A drone propeller has two folding blades. Each turns on an upright steel bush that stands in the hub below; this part holds the bushes' upper ends.

From the rotor's axis:

- Bushes: 7.96 mm outside, at 33 mm on either side. Their upper ends must be held without shake.
- Each bush brings 0.8 kN outward at 3,900 rpm, its share of the blade's pull.
- Under the part, round each bush, lies a 24 mm plastic washer that it must cover.
- An M4 bolt with a 12 mm washer is tightened on the end of each bush, which should finish flush with the part's top.
- The hub's raised middle, 40 by 31 mm, carries the part on four M3 screws on a 16 mm square.
- The part spins, so it must balance.
- Outdoors in spray drift; 1,200 a year.

It is a flat link between two pins, so sheet is the natural start: 6061, 3.42 mm thick, laser cut. A laser edge is too rough to hold a bush, so the two bush holes are drilled and reamed afterwards, and masked when the plate is anodised. Reamed to 8 mm H7, they would leave a 7.96 mm bush 0.04 to 0.055 mm of play, and it could shake. So they are reamed to 7.97 mm H7, a close sliding fit with 0.01 to 0.025 mm of play.

The ends are 25 mm wide and round, enough to cover the 24 mm washers. The middle is 41 by 31 mm and matches the hub, with four 3.4 mm screw holes. There is also an 8 mm hole at the centre and a slot 14 by 6 mm on each side. The outline is the same on both sides of the axis, so it balances.

Across a bush hole, 17 mm of width remains, and the same across a slot: 800 / (17 × 3.42) = 14 MPa. The bush presses on its hole with 800 / (7.96 × 3.1) = 32 MPa, allowing for its chamfered end. Both are far below the alloy's yield, near 275 MPa.

The model, in CadQuery:

```python
"""Hub plate."""

import cadquery as cq

CLEAR = {3: 3.4, 4: 4.5, 5: 5.5}
HUB_HALF = 15.5
HUB_SCREW = 8
PIVOT_R = 33
EYE_HALF = 13
BUSH_HOLE = 7.97  # for a 7.96 bush
TOP_PLATE_T = 3.42

PROP_SCREWS = [(x, y) for x in (-HUB_SCREW, HUB_SCREW) for y in (-HUB_SCREW, HUB_SCREW)]
PIVOTS = [(-PIVOT_R, 0), (PIVOT_R, 0)]
HUB_SLOT_X = 15


def is_neck_corner(edge):
    c = edge.Center()
    return abs(abs(c.y) - EYE_HALF + 0.5) < 0.01 and abs(c.x) < PIVOT_R - 1


def make_hub_plate():
    """A middle with a round end over each blade pivot."""
    eyes = (
        cq.Workplane("XY")
        .slot2D(2 * PIVOT_R + 2 * EYE_HALF - 1, 2 * EYE_HALF - 1)
        .extrude(TOP_PLATE_T)
    )
    plate = (
        cq.Workplane("XY")
        .rect(2 * (PIVOT_R - EYE_HALF) + 1, 2 * HUB_HALF)
        .extrude(TOP_PLATE_T)
        .edges("|Z")
        .fillet(0.4)
        .union(eyes)
    )
    plate = plate.edges("|Z").filter(is_neck_corner).fillet(2.5)
    return (
        plate.faces(">Z")
        .workplane(origin=(0, 0, 0))
        .pushPoints([(-HUB_SLOT_X, 0), (HUB_SLOT_X, 0)])
        .slot2D(14, 6, 90)
        .cutThruAll()
        .pushPoints([(0, 0)])
        .hole(8)
        .pushPoints(PROP_SCREWS)
        .hole(CLEAR[3])
        .pushPoints(PIVOTS)
        .hole(BUSH_HOLE)  # reamed H7: they hold the bushes' upper ends
    )


result = make_hub_plate()
```
